- Carries ceiling panels, side covers and grab rails along a tram's ceiling; each must come off alone.
- Datum: car centre line, and the middle of a ceiling length of 2,030.
- Above are steel roof bows, 60 wide, about 1,020 apart, with flat undersides. The rail is welded to them.
- Ceiling panel: edge at 610 out, M6 screws at 595. Side cover: from 660 outward, M6 screws at 678. Both at −900, 150 and 900 along.
- Grab rails and handrails: feet 42 wide, centred 635 out, each with two M8 screws 70 apart. Feet stand at ±800 everywhere, and at ±655 or ±35 in some lengths.
- A rider pulls down with 1 kN, 305 inboard of a foot at ±800.
- Dry, indoors. 720 a year.

One flat bar can take all three if each has its own lane: panel screws at 595, feet at 635, cover screws at 678. So I make it 120 wide, from 580 to 700 out, and as long as the ceiling length.

The rider's pull sets the thickness. Between bows 960 apart it bends the bar with about 150 N m and, through the 305 offset, twists it with some 250. At 10 mm that is 75 MPa of bending and 66 of shear, about 140 together. At 6 mm it would be some 370, beyond S235. Ten millimetres also gives the M8 screws a full thread, so no nuts are needed above the ceiling.

The bar is laser-cut and tapped. The M8 holes are mirrored about the middle, so one rail fits every length and both sides.

The part in build123d (millimetres):

```python
"""Ceiling rail."""

import math
from functools import cache
from build123d import *

BOGIE_Y = 3750
PODIUM_Z = 720
ROOF_Z = 2920
S235 = "mild steel S235"
LIGHT = "#d5d7d6 paint"
PIECES = {}


def piece(**entry):
    """Enters the piece of a make_ function in the parts list."""
    def enter(make):
        name = make.__name__[5:].replace("_", " ").capitalize()
        PIECES[name] = entry if "bought" in entry else {"folder": make.__name__[5:], **entry}
        make = cache(make)
        make.title = name
        return make
    return enter


def made(material, finish, **more):
    return piece(material=material, finish=finish, **more)


ADD = Mode.ADD
CUT = Mode.SUBTRACT
BOTH = (1, -1)


def xyz(axis, along, u=0, v=0):
    """A point from its place along an axis and on the two other axes, in the order x, y, z."""
    return Vector({"x": (along, u, v), "y": (u, along, v), "z": (u, v, along)}[axis])


def rounded(corners):
    """A closed wire through corners (point, radius)."""
    ends, edges = [], []
    for k, (p, r) in enumerate(corners):
        a, b = (corners[k - 1][0] - p).normalized(), (corners[(k + 1) % len(corners)][0] - p).normalized()
        half = math.radians(a.get_angle(b)) / 2
        ends.append((p + a * (r / math.tan(half)), p + b * (r / math.tan(half))) if r else (p, p))
        if r:
            edges.append(Edge.make_three_point_arc(ends[-1][0], p + (a + b).normalized() * (r / math.sin(half) - r), ends[-1][1]))
    edges += [Edge.make_line(ends[k - 1][1], ends[k][0]) for k in range(len(ends)) if (ends[k - 1][1] - ends[k][0]).length > 1e-6]
    return Wire(edges)


def prism(axis, start, end, outline, mode=ADD, r=0):
    """Extrudes an outline of corners (u, v) or (u, v, radius) along an axis."""
    sketch = Face(rounded([(xyz(axis, start, *c[:2]), c[2] if len(c) > 2 else r) for c in outline]))
    extrude(sketch, end - start, dir=xyz(axis, 1), mode=mode)


def rect(u0, u1, v0, v1):
    return [(u0, v0), (u1, v0), (u1, v1), (u0, v1)]


def rounds(axis, start, end, d, spots=((0, 0),), mode=ADD):
    """Bosses of one diameter along an axis."""
    add([Solid.make_cylinder(d / 2, abs(end - start), Plane(xyz(axis, min(start, end), *s), z_dir=xyz(axis, 1))) for s in spots], mode=mode)


def holes(axis, start, end, d, spots=((0, 0),)):
    rounds(axis, start, end, d, spots, CUT)


def plate(outline, t, drilled=(), windows=(), r=0):
    """A flat piece on z = 0; drilled: (diameter, spots); windows: outlines."""
    with BuildPart() as p:
        prism("z", 0, t, outline, r=r)
        for window in windows:
            prism("z", 0, t, window, CUT, r=min(2 * t, 10))
        for d, spots in drilled:
            holes("z", 0, t, d, spots)
    return p.part


BOW = (60, 80, 6)
HANDRAIL_X = 410
HANDRAIL_Y = 1360
FOOT_BOLT = 35


def pair(y):
    return [-y, y]


CEILING_RAIL, CEILING_RAIL_T, FOOT_T, HANDRAIL_HEAD_T = (580, 700), 10, 6, 10
CEILING_Z = ROOF_Z - BOW[1] - CEILING_RAIL_T
CEILING_HALF = 610
CEILING_PITCH = 2030
CEILING_SCREWS, COVE_SCREWS = [[(x, y) for y in (-900, 150, 900)] for x in (CEILING_HALF - 15, CEILING_RAIL[1] - 22)]
HANDRAIL_TOP = (635 - HANDRAIL_X, CEILING_Z - PODIUM_Z - FOOT_T - HANDRAIL_HEAD_T)
GRAB_HALF = 800
HEAD_X = HANDRAIL_X + HANDRAIL_TOP[0]


@made(S235, LIGHT)
def make_ceiling_rail():
    """Panels, coves and handrails are screwed to it side by side, so that each comes off alone."""
    heads = {s * (abs(y - CEILING_PITCH * k) + e * FOOT_BOLT) for y, k in ((BOGIE_Y - HANDRAIL_Y, 1.5), (BOGIE_Y + HANDRAIL_Y, 2.5)) for s in BOTH for e in BOTH}
    heads |= {y + e * FOOT_BOLT for y in pair(GRAB_HALF) for e in BOTH}
    return plate(rect(*CEILING_RAIL, -CEILING_PITCH / 2, CEILING_PITCH / 2), CEILING_RAIL_T, [(6, CEILING_SCREWS + COVE_SCREWS), (8, [(HEAD_X, y) for y in sorted(heads)])])


result = make_ceiling_rail()
```
